Job: the shaft of a 3 kW servo motor, 5,000 a year. All positions run from the mounting face, positive toward the tip.

- Customer's hub: 22 h6 from 8 to 55, key 6 × 6 × 40 sunk 3.5, M6 in the end.
- Seal lip: 25 mm, between −1.5 and 5.5.
- Front bearing: bore 25, from −4 to −19, fixed both ways, with a DIN 471 circlip in front.
- Rotor core with two end rings: bore 30, from −24 to −132, pressed on from the rear; the core has a tab 4 wide and 1.8 high.
- Rear bearing: bore 20, from −143 to −157, pressed on from the rear. Behind it the shaft passes a 19 mm hole.
- Encoder: 9 mm taper, 1:10, from −168 to −179, drawn on by an M4 screw.

Loads: 42.9 N m peak; 686 N across at 31.5; 196 N pushing inward. 2000 rpm, about 110 °C.

Diameters fall away on both sides of a 34 mm collar, so the bearings and the core go on from their own ends and stop at shoulders. The shaft is turned from 42CrMo4 bar. Its keyways are milled, the seal land is induction-hardened against the lip, and all seats are ground between the centres at the mouths of the end threads.

Under the key an 18.5 mm circle is left, which sees about 35 MPa of shear at peak torque. Belt pull bends the shaft by 686 × 43 = 29.5 N m at the front bearing, about 19 MPa. Both are low for this steel.

The bearing seats are 0.01 over size. The seal land is 24.96, so the front bearing passes it freely. The core's seat is 30.05, a press fit, with a keyway 4.1 wide and 2.0 deep that runs out over the rear neck so the tabs can enter. Run-out grooves at three shoulders let the wheel grind right up to them. The tail is 17, clear of its hole.

The part in build123d (millimetres):

```python
"""Shaft."""

import math
from build123d import *

THREAD = {3: (0.5, 2.5, 3.4), 4: (0.7, 3.3, 4.5), 5: (0.8, 4.2, 5.5), 6: (1, 5, 6.6)}
DRILL_POINT = 140
SEAL_D = 25
FRONT_BEARING, REAR_BEARING = (25, 52, 15), (20, 47, 14)
FRONT_BEARING_Z, REAR_BEARING_Z = -4, -143  # their front faces
PLATE_Z = FRONT_BEARING_Z - FRONT_BEARING[2]
CLIP_GROOVE_D, CLIP_GROOVE_W = 23.9, 1.3
SHEET_T, SHEETS = 0.5, 200
STACK_L = SHEET_T * SHEETS
STACK_Z = -28
STACK_REAR_Z = STACK_Z - STACK_L
CORE_BORE = 30
CORE_TIGHT = 0.05
TAB_W, TAB_H = 4, 1.8
RING_T = 4
SHAFT_D, SHAFT_TIP_Z, SHAFT_STEP_Z, SHAFT_STEP_R = 22, 55, 8, 0.5
KEY_B = 6
KEY_SUNK = 3.5
KEYWAY_W, KEYWAY_L = KEY_B - 0.03, 41  # P9
TIP_THREAD, TIP_DRILL = 20, 24  # M6
SHOULDER_D, COLLAR_D, NECK_D, TAIL_D = 31, 34, 25, 17
SEAT_TIGHT, LAND_UNDER, SHAFT_UNDER = 0.01, 0.04, 0.006  # k5, h9 and h6
UNDERCUT_W, UNDERCUT_DEEP = CLIP_GROOVE_W, 0.25
TAPER_D, TAPER_Z, TAPER_L, TAPER = 9, -168, 11, 1 / 10
TAIL_THREAD, TAIL_DRILL = 9, 12  # M4
MAX_Z = (Align.CENTER, Align.CENTER, Align.MAX)


def lean(height, degrees):
    return abs(height) * math.tan(math.radians(degrees))


def outline(corners, plane=Plane.XY):
    """A face from corners (x, y), or (x, y, radius) where one is rounded."""
    with BuildSketch(plane) as sketch:
        Polygon(*[c[:2] for c in corners], align=None)
        for x, y, radius in (c for c in corners if len(c) > 2):
            fillet(sketch.vertices().sort_by_distance((x, y, 0))[0], radius)
    return sketch.sketch


def turned(corners):
    """A body of revolution about z from corners (r, z)."""
    with BuildPart() as body:
        revolve(outline(corners, Plane.XZ), Axis.Z)
    return body.part


def drilled(d, depth):
    """What a drill takes, from z = 0 downward."""
    return turned([(0, 0), (d / 2, 0), (d / 2, -depth), (0, -depth - lean(d / 2, 90 - DRILL_POINT / 2))])


def tapped(size, depth, drill_depth):
    """A blind thread with its tap drill, from z = 0 downward."""
    with BuildPart() as hole:
        add(drilled(THREAD[size][1], drill_depth))
        Cylinder(size / 2, depth, align=MAX_Z)
    return hole.part


SHAFT_END_Z = TAPER_Z - TAPER_L
COLLAR_Z = STACK_Z + RING_T
CORE_END_Z = STACK_REAR_Z - RING_T - 1
TAIL_Z = REAR_BEARING_Z - REAR_BEARING[2] - 1
CORE_KEYWAY_W, CORE_KEYWAY_DEEP = TAB_W + 0.1, TAB_H + 0.2
CENTRE_D = {6: 8, 4: 5.4}  # the 60 degree centres at the mouths of the end threads


def shaft_outline(stock=0):
    """(r, z) from the tip to the encoder's end; stock is left on the seats that are ground."""
    tip, land, core = (SHAFT_D - SHAFT_UNDER) / 2, (SEAL_D - LAND_UNDER) / 2, (CORE_BORE + CORE_TIGHT) / 2
    front, rear, cone = (FRONT_BEARING[0] + SEAT_TIGHT) / 2, (REAR_BEARING[0] + SEAT_TIGHT) / 2, (TAPER_D - TAPER * TAPER_L) / 2

    def lead(r, z, radial, axial):
        """A chamfer, from the end face at z to the seat."""
        return [(r - radial, z), (r + stock, z + axial * (1 + stock / radial))]

    return [*lead(tip, SHAFT_TIP_Z, 0.8, -0.8), (tip + stock, SHAFT_STEP_Z), *lead(land, SHAFT_STEP_Z, 0.6, -1.2),
            (land + stock, FRONT_BEARING_Z + CLIP_GROOVE_W), (front + stock, FRONT_BEARING_Z), (front + stock, PLATE_Z), (SHOULDER_D / 2, PLATE_Z),
            (SHOULDER_D / 2, PLATE_Z - 1.5), (COLLAR_D / 2, PLATE_Z - 3), (COLLAR_D / 2, COLLAR_Z),
            (core + stock, COLLAR_Z), *lead(core, CORE_END_Z, 0.5, 1)[::-1], (NECK_D / 2, CORE_END_Z - 1.5), (NECK_D / 2, REAR_BEARING_Z),
            (rear + stock, REAR_BEARING_Z), *lead(rear, TAIL_Z, 0.5, 1)[::-1], (TAIL_D / 2, TAIL_Z - 1), (TAIL_D / 2, TAPER_Z + 4),
            (TAPER_D / 2 + stock, TAPER_Z), *lead(cone + TAPER * 0.15, SHAFT_END_Z, 0.3, 0.3)[::-1]]


SHAFT_GROOVES = [(CLIP_GROOVE_D, FRONT_BEARING_Z + CLIP_GROOVE_W, CLIP_GROOVE_W), (FRONT_BEARING[0] - 2 * UNDERCUT_DEEP, PLATE_Z + UNDERCUT_W, UNDERCUT_W),
                 (CORE_BORE - 2 * UNDERCUT_DEEP, COLLAR_Z, UNDERCUT_W), (REAR_BEARING[0] - 2 * UNDERCUT_DEEP, REAR_BEARING_Z, UNDERCUT_W)]

with BuildPart() as shaft:
    revolve(outline([(0, SHAFT_TIP_Z), *shaft_outline(), (0, SHAFT_END_Z)], Plane.XZ), Axis.Z)
    fillet(shaft.edges().filter_by(GeomType.CIRCLE).filter_by_position(Axis.Z, SHAFT_STEP_Z, SHAFT_STEP_Z).sort_by(SortBy.RADIUS)[0], SHAFT_STEP_R)
    for d, z, width in SHAFT_GROOVES:
        add(turned([(d / 2, z), (COLLAR_D, z), (COLLAR_D, z - width), (d / 2, z - width)]), mode=Mode.SUBTRACT)
    for size, z, flip, depth, drill_depth in ((6, SHAFT_TIP_Z, 0, TIP_THREAD, TIP_DRILL), (4, SHAFT_END_Z, 180, TAIL_THREAD, TAIL_DRILL)):
        with Locations(Location((0, 0, z), (flip, 0, 0))):
            add(tapped(size, depth, drill_depth), mode=Mode.SUBTRACT)
            Cone(1, CENTRE_D[size] / 2, lean(CENTRE_D[size] / 2 - 1, 60), align=MAX_Z, mode=Mode.SUBTRACT)
    with BuildSketch(Plane.XZ.offset(KEY_SUNK - SHAFT_D / 2)):
        with Locations((0, SHAFT_TIP_Z)):
            SlotOverall(2 * KEYWAY_L, KEYWAY_W, rotation=90)
    extrude(amount=-KEY_B, mode=Mode.SUBTRACT)
    with BuildSketch(Plane.XZ.offset(CORE_KEYWAY_DEEP - CORE_BORE / 2)):  # for the tabs of the rotor laminations
        with Locations((0, (STACK_Z + CORE_END_Z) / 2 - 1)):
            SlotOverall(STACK_Z - CORE_END_Z + 2 + CORE_KEYWAY_W, CORE_KEYWAY_W, rotation=90)
    extrude(amount=-KEY_B, mode=Mode.SUBTRACT)

result = shaft.part
```
